- Holds a small servo motor in the side of a robot's forearm and lets its belt be tightened.
- Datum: the motor's axis; x lies within 10° of the belt's pull.
- Motor: 40 mm square flange, pilot 30 mm across and 3 mm high, four through holes for M3 on a 46 mm circle, at 45° to x.
- Forearm: M4 threads at (28, ±13) and (–28, 0) mm, round a window 46 × 41.5 mm through which the motor passes.
- Seat: a pocket at least 74 × 46 mm with 6 mm corners.
- Adjustment: at least ±1.5 mm along x.
- Pull of both belt spans together: 60 N. Peak motor torque: 0.5 N m.
- Closed, dry room; 2,000 a year.

The forces are small. What matters is that the motor slides straight and then stays put. A flat steel plate, laser-cut from 4 mm S235, is enough.

It measures 70 × 43 mm. That covers the motor's window, rests on 12 mm at each end and leaves 2 mm of pocket each way for sliding. Three slots, 7.5 × 4.5 mm, give an M4 screw ±1.75 mm along the belt. At 3 kN each, the screws hold 3 × 3,000 × 0.15 = 1,350 N by friction, far above the belt's 60 N.

The motor's flange has plain holes, so the plate carries the M3 threads. Its 30.2 mm hole centres the pilot, and 4 mm of thickness keeps the pilot from standing through. The threads are tapped in a jig; then the plate is tumbled and zinc-plated.

CAD program (CadQuery, mm):

```python
"""Motor plate. Slides on three screws to tension a wrist belt."""

import cadquery as cq

CLEAR = {3: 3.4, 4: 4.5, 5: 5.5, 6: 6.6, 8: 9, 10: 11, 16: 18}
MOTOR_PLATE_T = 4
WRIST_MOTOR_PILOT = 30
WRIST_MOTOR_CIRCLE = 46
WRIST_MOTOR_SCREW = 3

PLATE_SLOTS = [(28, 13), (28, -13), (-28, 0)]

plate = (
    cq.Workplane("XY")
    .box(70, 43, MOTOR_PLATE_T, centered=(True, True, False))
    .edges("|Z")
    .fillet(6)
    .faces(">Z")
    .workplane(origin=(0, 0, MOTOR_PLATE_T))
    .hole(WRIST_MOTOR_PILOT + 0.2)
    .pushPoints(PLATE_SLOTS)
    .slot2D(7.5, CLEAR[4])
    .cutThruAll()
    # motor screws
    .polarArray(WRIST_MOTOR_CIRCLE / 2, 45, 360, 4)
    .hole(WRIST_MOTOR_SCREW)
)

result = plate
```
